- Case and negative pole of a sealed cylindrical battery cell. Heights count from the inside of its floor.
- Holds a wound roll 30.6 in diameter, up to 31.5 over local bumps. The roll and its insulators fill the height from 0 to 62.4 and must be held down there.
- Carries a header 30.0 in diameter, its rim between heights 66.6 and 68.3. A plastic gasket lies round the rim: 0.8 below, 0.6 at the side and 0.6 above when squeezed. The can must keep that squeeze for life.
- The gasket's skirt, 26.2 outside, hangs down to 63.6.
- Three nickel tabs are welded to the middle of the floor inside, and a 10 mm nickel strip outside, both by resistance.
- Room: 32.2 diameter, 70.4 overall height.
- Gas pressure of 2.4 MPa, once, in abuse; 90 A for 10 s.
- Wet inside with sodium salt in carbonates.
- 5 million a year.

One piece of C10C steel avoids a seam and takes resistance welds. It is cold-formed from a wire slug, annealed, ironed and left hard, then nickel-plated against corrosion.

The wall is 0.3: 2.4 x 15.8 / 0.3 = 126 MPa. Its 31.6 bore just passes the roll's bumps; over the roll's top 2 mm the sized can narrows to 31.2 and may press on them, which needs a test. The floor is 1.0, since a flat disc bends: 0.75 x 2.4 x 14.7² = 390 MPa with a clamped edge. It may keep a slight bulge after that one event, which needs a test.

Towards the mouth the wall thickens to 0.5 for the groove and crimp. The groove is rolled in 2.5 deep once the roll is inside. Its lower side bears on the roll's insulator at 62.4, its upper side forms the gasket's shelf at 65.8, and its 26.2 bore takes the skirt. The mouth is then sized to 31.2 inside and crimped to a 25.6 bore. That laps the header by 2.2 all round, against 1.7 kN of gas force.

The model, in FreeCAD:

```python
"""Can. Its axis is z. Its underside is at z = 0.1 and the inside of its floor, from which the brief counts heights, at z = 1.1."""

import math

import FreeCAD as App
import Part
from FreeCAD import Vector

CELL_D, CELL_H = 32.4, 71  # mates with a holder for cell 32700
SLEEVE_T = 0.1
WASHER_T = 0.4
FLOOR_T, WALL_T, MOUTH_T = 1, 0.3, 0.5  # the can is one piece, ironed thin between floor and mouth and left hard
Z_WALL, Z_MOUTH = 60.5, 62.5  # the wall thickens between these heights
HEEL_R, CRIMP_R, SHOULDER_R = 1.4, 1.4, 1
GROOVE_W, GROOVE_DEPTH, GROOVE_R = 2.4, 2.5, 0.5  # its flat shelf reaches in under the header's rim
CRIMP_BORE = 25.6
GASKET_WALL = 0.6
GASKET_SEAT = 0.8
CAP_T = 0.8
DISC_T = 0.45
CELL_R = CELL_D / 2
CAN_R = CELL_R - SLEEVE_T
BORE_R = CAN_R - WALL_T
Z_CRIMP = CELL_H - SLEEVE_T - WASHER_T
Z_HEM = Z_CRIMP - MOUTH_T - GASKET_WALL
Z_CAP = Z_HEM - DISC_T - CAP_T
Z_DISC = Z_CAP - DISC_T
Z_SHELF = Z_DISC - GASKET_SEAT
Z_GROOVE = Z_SHELF - MOUTH_T - GROOVE_W / 2
Z_FLOOR = SLEEVE_T + FLOOR_T


def strip(t, *corners):
    """The corners of a sheet of thickness t that lies to the left of the line through the given corners."""
    ways = [(Vector(*b[:2]) - Vector(*a[:2])).normalize() for a, b in zip(corners, corners[1:])]
    back = []
    for corner, a, b in zip(corners, ways[:1] + ways, ways + ways[-1:]):
        way = a + b
        p = Vector(*corner[:2]) + Vector(-way.y, way.x) * (t / (1 + a.dot(b)))
        back.append((p.x, p.y, *(r - t if a.cross(b).z > 0 else r + t for r in corner[2:])))
    return [*corners, *reversed(back)]


def section(*corners):
    """A face in the XZ plane with corners (x, z) or, rounded, (x, z, radius)."""
    points = [Vector(c[0], 0, c[1]) for c in corners]
    bends = []
    for i, (corner, p) in enumerate(zip(corners, points)):
        if len(corner) == 2:
            bends.append([p])
            continue
        radius = corner[2]
        a = (points[i - 1] - p).normalize()
        b = (points[(i + 1) % len(points)] - p).normalize()
        half = a.getAngle(b) / 2
        reach = radius / math.tan(half)
        middle = p + (a + b).normalize() * (radius / math.sin(half) - radius)
        bends.append([p + a * reach, middle, p + b * reach])
    edges = []
    for last, bend in zip(bends[-1:] + bends, bends):
        edges.append(Part.LineSegment(last[-1], bend[0]).toShape())
        if len(bend) == 3:
            edges.append(Part.Arc(*bend).toShape())
    return Part.Face(Part.Wire(edges))


def cup():
    """The can's section below its mouth: down the bore, across the floor and up the outside."""
    return ((BORE_R, Z_WALL), (BORE_R, Z_FLOOR, HEEL_R - WALL_T), (0, Z_FLOOR),
            (0, SLEEVE_T), (CAN_R, SLEEVE_T, HEEL_R))


low, high, root = Z_GROOVE - GROOVE_W / 2, Z_GROOVE + GROOVE_W / 2, CAN_R - GROOVE_DEPTH
mouth = strip(MOUTH_T, (CAN_R, Z_MOUTH),
              (CAN_R, low, SHOULDER_R), (root, low, GROOVE_R), (root, high, GROOVE_R), (CAN_R, high, SHOULDER_R),
              (CAN_R, Z_CRIMP, CRIMP_R), (CRIMP_BORE / 2, Z_CRIMP))
profile = section(*cup(), *mouth[1:])  # the outside runs straight from the heel to the groove
can = profile.revolve(Vector(0, 0, 0), Vector(0, 0, 1), 360)

result = can
Part.show(result)
```
